Pressing a 50 mm belt into a toothed base so that it holds 9,300 N, and tying that base to the carriage above, is this part's job; 800 a year. From the lands between the belt's teeth, at mid-length, the belt's back is 2 mm up, its thickness varying by 0.3 mm either way; the base's teeth are 50.5 mm wide, with ledges 3 mm down that hold M4 threads at x = -55, -20, 15 and 55, y = ±30. The carriage's pocket is 132.1 x 70.6 mm for one of the pair and 144 x 70.6 mm for the other, which slides until it is locked; its mouth is 3.8 mm up and its ceiling 9.3 mm up, and M6 screws come down through it at x = 25 and 45, y = ±30, whose preload must not squeeze the belt.

The outline of 132 x 70 mm fills the shorter pocket, whose ends take the belt's pull. It is milled from 6061-T6 flat bar in two set-ups and anodised.

A channel 51 mm wide and 3.7 mm deep straddles the teeth. Its roof lies 0.3 mm below the belt's free back, and the legs stay 1 mm above the base's ledges. The squeeze therefore comes from the screws and not from a stop, on a thin or a thick belt. Eight M4 screws at 2 N m give about 2.5 kN each, 20 kN in all.

The M6 threads are in the cover itself. They pull it up against the carriage, so their preload bypasses the belt.

The top is relieved 0.3 mm over the middle 46 mm. It seats on its two sides, and the 7.3 mm roof can spring as the belt settles. M4 heads are sunk 4.2 mm, below the seat. The uneven screw spacing lets it fit one way only.

The part in build123d (millimetres):

```python
"""Clamp cover. Presses the belt into the clamp's teeth; the locking screws draw it into the carriage's pocket.

z = 0 is the underside of its legs, 2 mm below the lands between the belt's teeth.
"""

from build123d import *

CLEARANCE = {3: 3.4, 4: 4.5, 5: 5.5, 6: 6.6, 8: 9.0}
COUNTERBORE = {3: 6.0, 4: 7.5, 5: 10.0, 6: 10.5, 8: 14.0}
LEAD_IN = 0.5
BEAM_L = 600
BEAM_H = 90
RAIL_Z = BEAM_H - 1
BLOCK_H = 30
AXIS_Z = 73
BELT_W, BELT_PITCH, BELT_BACK = 50, 10, 2
BELT_TEETH = 181  # it is cut off flush with the inner ends of its clamps
TOOTH_H = 2.5
PULLEY_TEETH = 27
PULLEY_D = 84.1
GROOVE_DEPTH = 2.35
FLOOR_R = PULLEY_D / 2 - GROOVE_DEPTH
BELT_R = FLOOR_R + TOOTH_H  # to the lands between the belt's teeth
HEAD_L = 138
PLATE_T = 20
PULLEY_X = BEAM_L / 2 + PLATE_T + HEAD_L / 2
CARRIAGE_Z = RAIL_Z + BLOCK_H
LOCK_Y = 30
LOCK_X, LOCK_PITCH = 108, 20  # from the carriage's middle; two locking screws pass through each of the carriage's slots
POCKET_D = 5.5
CLAMP_W = 70
CLAMP_TEETH = 13
CLAMP_END = 1
CLAMP_L = CLAMP_TEETH * BELT_PITCH + 2 * CLAMP_END
CLAMP_Z = AXIS_Z + BELT_R
BELT_GAP = 4 * PULLEY_X + (PULLEY_TEETH - BELT_TEETH) * BELT_PITCH  # between the belt's two ends, before it is stretched
CLAMP_X = (BELT_GAP + CLAMP_TEETH * BELT_PITCH) / 2
LEG_DROP = 2
SQUEEZE = 0.3  # of the belt, under the cover screws' preload
COVER_T = CARRIAGE_Z + POCKET_D - CLAMP_Z + LEG_DROP
COVER_CHANNEL_W, COVER_CHANNEL_D, COVER_R = BELT_W + 1, LEG_DROP + BELT_BACK - SQUEEZE, 5
COVER_RELIEF_W, COVER_RELIEF_D = 46, 0.3  # the cover seats in the carriage on its two sides, and its middle is free to spring
COVER_SCREW_X, COVER_SCREW_SINK = (-55, -20, 15, 55), 4.2  # the cover fits one way round
SIDES = (-1, 1)
ON_FLOOR = (Align.CENTER, Align.CENTER, Align.MIN)
HANGING = (Align.CENTER, Align.CENTER, Align.MAX)
COVER_SCREWS = [(x, s * LOCK_Y) for x in COVER_SCREW_X for s in SIDES]
LOCK_SCREWS = [(LOCK_X - CLAMP_X + a * LOCK_PITCH / 2, b * LOCK_Y) for a in SIDES for b in SIDES]

with BuildPart() as cover:
    with BuildSketch():
        RectangleRounded(CLAMP_L, CLAMP_W, COVER_R)
    extrude(amount=COVER_T)
    chamfer(cover.edges().group_by(Axis.Z)[-1], LEAD_IN)
    Box(CLAMP_L, COVER_CHANNEL_W, COVER_CHANNEL_D, align=ON_FLOOR, mode=Mode.SUBTRACT)
    with Locations((0, 0, COVER_T)):
        Box(CLAMP_L, COVER_RELIEF_W, COVER_RELIEF_D, align=HANGING, mode=Mode.SUBTRACT)
    with Locations(*LOCK_SCREWS):
        Hole(6 / 2)
    with Locations(*[(x, y, COVER_T) for x, y in COVER_SCREWS]):
        CounterBoreHole(CLEARANCE[4] / 2, COUNTERBORE[4] / 2, COVER_SCREW_SINK)

result = cover.part
```
